A solar panel sits on a robot's tilting head, and this part goes between the two. It should be light, because a small servo tilts it.

Datum: the panel's middle; y runs to the rear.

- Panel: 98 mm wide, 76 mm long, 32 g. It is held by hook-and-loop strips 2.5 mm thick, 12 mm wide and 66 mm long, 30 mm either side of the middle, and peels off for service. Its leads leave the back at x = -44.5, y = -18, in a potted block 6.5 mm square that reaches down through your part.
- Yoke below: a top 56 mm wide, of which the middle 48 mm is flat, and 25 mm long, with M3 nuts at x = ±16, y = 0.
- Sun sensor: a round board, 46 mm across, centred at y = 45, lies against your underside. Its 3.2 mm holes are at x = ±7, y = 29. Its shade stands up from y = 44.5 on.

The mount must carry another 0.1 kg. Indoors, 10 a year.

Weight far from the tilt axis costs servo torque. Plywood of 3 mm at this size weighs about 14 g, against 40 g for 2 mm aluminium. It is also flat, takes adhesive tape well and doesn't conduct beside the panel's leads. The laser cuts it in one step.

The plate is 97 x 76 mm, so the 98 mm panel hides its sides. Its rear edge at y = 38 stays 6.5 mm clear of the sensor's shade and leaves 7 mm of wood behind the sensor's holes.

A notch 8 mm wide and 8 mm deep passes the potted block with 0.75 mm on each side, and 0.23 mm at the block's inner corners, where the notch is rounded. The same notch on the other edge lets the plate go on either face up.

All four screw holes are 3.4 mm. The screws' heads and washers stand 2.15 mm high and fit under the panel, which the tape holds 2.5 mm up; peeling the panel off bares them. Two 4 mm holes at x = ±30 are spare.

CAD program (CadQuery, mm):

```python
"""Panel plate."""

import cadquery as cq

M3_CLEAR = 3.4
FORK_SCREW_X = 16
PLY, PLATE_W, PLATE_L, PLATE_R = 3, 97, 76, 6
NOTCH_Y, NOTCH_W, NOTCH_DEEP = -18, 8, 8
PLATE_HOLE_X, PLATE_HOLE_Y, PLATE_HOLE_D = 30, 4, 4
SUN_Y = 45
SUN_HOLES = [(-7, -16), (7, -16)]


def shifted(at, points):
    return [(at[0] + x, at[1] + y) for x, y in points]


def both_sides(x, y):
    return [(-x, y), (x, y)]


notches = (
    cq.Workplane("XY")
    .pushPoints(both_sides(PLATE_W / 2, NOTCH_Y))
    .rect(2 * NOTCH_DEEP, NOTCH_W)
    .extrude(PLY)
    .edges("|Z")
    .fillet(2)
)

plate = (
    cq.Workplane("XY")
    .rect(PLATE_W, PLATE_L)
    .extrude(PLY)
    .edges("|Z")
    .fillet(PLATE_R)
    .cut(notches)
    .faces(">Z")
    .workplane(origin=(0, 0, PLY))
    .pushPoints(both_sides(FORK_SCREW_X, 0) + shifted((0, SUN_Y), SUN_HOLES))
    .hole(M3_CLEAR)
    .pushPoints(both_sides(PLATE_HOLE_X, PLATE_HOLE_Y))
    .hole(PLATE_HOLE_D)
)

result = plate
```
